At each end of the helicopter's spray bar an outer arm continues to the last nozzle. Design the joint between them.

The bar is a 16 mm aluminium tube with a 1 mm wall, level and crosswise. Take the centre of its end face as datum. The arm is a 10 mm tube, also with a 1 mm wall and 440 mm long. It starts close to the datum and rises outward at 2 degrees. Both tubes may be drilled. Liquid runs in separate hoses, so nothing needs to seal.

The nozzle sits about 430 mm out. Crews knock it against fences and van doors: allow 10 N there in any direction, 4.3 N m at the joint, which is well above what a 3 g landing gives. The arm must come off for transport with hand tools and go back at the same angle. Spray chemicals and sun. Each machine has a left and a right joint, and the same piece should serve both; that makes 240 a year.

Two sockets of different size, 2 degrees apart and both blind, are awkward to machine but free to print, so this is PA12 sintered from powder. It needs no tool at 240 a year and stands the chemicals.

The bar's socket is 26 mm deep and the arm's 32 mm, each bored 0.15 mm over its tube, with a wall of about 3 mm. A 4 mm web between them stops both tubes. A 3.3 mm cross hole in each socket takes an M3 bolt, which holds the tube and sets its angle again after transport. Both holes run fore and aft, so after a half turn about the vertical the piece serves the other side.

A knock fore and aft is the worst case, since the hole then lies in the most stressed fibres. At the arm's bolt 10 N × 408 mm = 4.1 N m acts on about 234 mm³: 17 MPa, against some 45 for the nylon.

CAD program (OpenSCAD, mm):

```openscad
// Spray elbow. Joins the bar, on -z, to an arm that rises toward +y. Each is held by a cross bolt, so the arms come off for carrying.

$fn = 96;
eps = 0.01;

SPRAY_D = 16;
ARM_D = 10;
ARM_RISE = 2;
// along the bar and along the arm, from the elbow's corner
ELBOW_BOLTS = [-13, 22];
ARM_SEAT = 4;

// Turns +z to the direction of the arm
module rise() {
    rotate([-ARM_RISE, 0, 0]) children();
}

module bolt_hole(z) {
    translate([0, 0, z])
        rotate([0, 90, 0])
            cylinder(d = 3.3, h = 30, center = true);
}

module elbow() {
    difference() {
        union() {
            translate([0, 0, -26]) cylinder(d = SPRAY_D + 6, h = 32);
            rise() cylinder(d = ARM_D + 6, h = 36);
        }
        translate([0, 0, -26 - eps]) cylinder(d = SPRAY_D + 0.15, h = 26 + eps);
        rise() translate([0, 0, ARM_SEAT]) cylinder(d = ARM_D + 0.15, h = 40);
        bolt_hole(ELBOW_BOLTS[0]);
        rise() bolt_hole(ELBOW_BOLTS[1]);
    }
}

elbow();
```
